The gripper of a small robot arm is kept level by two links, one along the upper arm and one along the forearm. This part joins them at the elbow and passes the level on.

Datum: the elbow axis, x to the rear and z up, in mm. The part keeps this attitude as the arm moves.
- Elbow pivot, M2.5, at 0, 0.
- Rear link pivot, M2.5, at x 32, z 17.5.
- Front link pivot, M2.5, at x -4.3, z 12.
- At the elbow it lies in a gap of 1.2 mm between the forearm and the upper arm.
- The gripper and its load twist it with about 20 N·mm. The links pull in its own plane, with 2 to 3 N at most.
- It rides on the moving arm, so it should be light.
- Number a year: 2,000. Dry classroom use.

Three pivots in one plane and a 1.2 mm gap call for a flat plate, 1 mm thick. It is laser-cut from 5052 aluminium, tumbled and anodised.

Each pivot gets a round eye of 4 mm radius about a 2.7 mm hole. The short front edge between elbow and front link is straight. The two long edges towards the rear pivot are hollowed to a 50 mm radius, which takes off metal that the load does not need. At its narrowest the plate is still a little over 6 mm wide, and a few newtons there give only a few MPa.

Play matters more than strength. The front pivot is only 12.7 mm from the elbow, so 0.2 mm of slack there tilts the gripper by about 1°. The three holes are cut in one run with the outline, so that their positions do not add to it.

CAD program (FreeCAD, mm):

```python
"""Elbow plate, drawn flat about the elbow axis: x to the rear, y up (the brief's z), thickness along z."""

import math
import FreeCAD as App
import Part
from FreeCAD import Vector

SHEET = 1  # thickness
M25_HOLE = 2.7
LINK_W = 8
ANCHOR = (32, 17.5)  # rear link pivot, from the elbow
LEVEL = (-4.3, 12)  # front link pivot, from the elbow
PLATE_HOLLOW_R = 50  # the elbow plate's two hollow edges

elbow, rear, front, r = Vector(0, 0, 0), Vector(*ANCHOR, 0), Vector(*LEVEL, 0), LINK_W / 2
up = Vector(0, 0, 1)


def hollow_centre(a, b):
    """Centre of the hollow edge that touches the eyes a and b, to the right of a to b."""
    out = math.sqrt((PLATE_HOLLOW_R + r) ** 2 - (b - a).Length ** 2 / 4)
    return (a + b) * 0.5 + (b - a).cross(up).normalize() * out


def toward(start, point, distance=r):
    return start + (point - start).normalize() * distance


below, above = hollow_centre(elbow, rear), hollow_centre(rear, front)
ahead = (elbow - front).cross(up).normalize() * r

lower_mid = toward(below, (elbow + rear) * 0.5, PLATE_HOLLOW_R)
upper_mid = toward(above, (rear + front) * 0.5, PLATE_HOLLOW_R)
outline = [
    Part.Arc(toward(elbow, below), lower_mid, toward(rear, below)),
    Part.Arc(toward(rear, below), rear + Vector(r, 0, 0), toward(rear, above)),
    Part.Arc(toward(rear, above), upper_mid, toward(front, above)),
    Part.Arc(toward(front, above), front + Vector(-r, 0, 0), front + ahead),
    Part.LineSegment(front + ahead, elbow + ahead),
    Part.Arc(elbow + ahead, elbow + Vector(0, -r, 0), toward(elbow, below)),
]
plate = Part.Face(Part.Wire([curve.toShape() for curve in outline])).extrude(Vector(0, 0, SHEET))
for pivot in (elbow, rear, front):
    plate = plate.cut(Part.makeCylinder(M25_HOLE / 2, SHEET + 2, pivot - up))

result = plate
Part.show(result)
```
